This panel closes the aisle side of a robot's camera tower, 50 a year. In mm behind the tower's front face and above the floor: aluminium posts offer flat faces from 2 to 22 and from 198 to 218, between heights 265 and 1,505, where a cap begins. Front and rear panels, 2 thick, cover its edges. Outside, it carries about 1 kg of trim, whose lowest band has an underside rising from 172 at the front to 248 at 150 behind it, then to 262. Inside, a flat Wi-Fi antenna 100 × 20 is stuck on at a height of 1,200 and must work through the panel. Shops have 15 to 30 °C, and shoppers touch it.

The antenna rules out metal. A flat sheet of 2 mm charcoal ABS, laser-cut, lets the radio through, needs no paint and costs no tool.

It is 215 mm wide and ends at 1,504 mm. At 216 mm and 1,505 mm it would fill the whole gap between the front and rear panels and touch the cap, with no play for the cut or for growth in warmth. So 0.5 mm is free at the front and at the back, and 1 mm under the cap, where it can outgrow the posts by 0.7 mm. The lower edge slopes from 198 mm at the front to 262 mm. Along the slope it stays at least 14 mm above the underside of the trim's band, which hides the cut.

ABS grows about 0.06 mm per metre and kelvin more than aluminium. Over 1,240 mm and 10 K that makes 0.7 mm, enough to make a tightly screwed panel bulge. I therefore stick it to both posts along their whole length with foam tape, which gives in shear. The tape also spreads the trim's 10 N, and no screw heads show. All corners are rounded by 1 mm.

CAD program (CadQuery, mm):

```python
"""Left skin, drawn flat: x runs to the back, with the tower's front face at -300; y is the height above the floor; the side towards the posts lies on z = 0."""

import cadquery as cq

FRONT = -300
BACK = -80
SKIN = 2
ROOM = 0.5  # free at the front and at the back, and twice as much under the cap
FRAME_TOP = 1505
TIP_R = 1
HEM_Z = 262
SIDE_SKIN = [(FRONT + SKIN + ROOM, 198), (-150, HEM_Z), (BACK - SKIN - ROOM, HEM_Z), (BACK - SKIN - ROOM, FRAME_TOP - 2 * ROOM), (FRONT + SKIN + ROOM, FRAME_TOP - 2 * ROOM)]

skin = cq.Workplane("XY").polyline(SIDE_SKIN).close().extrude(SKIN).edges("|Z").fillet(TIP_R)

result = skin
```
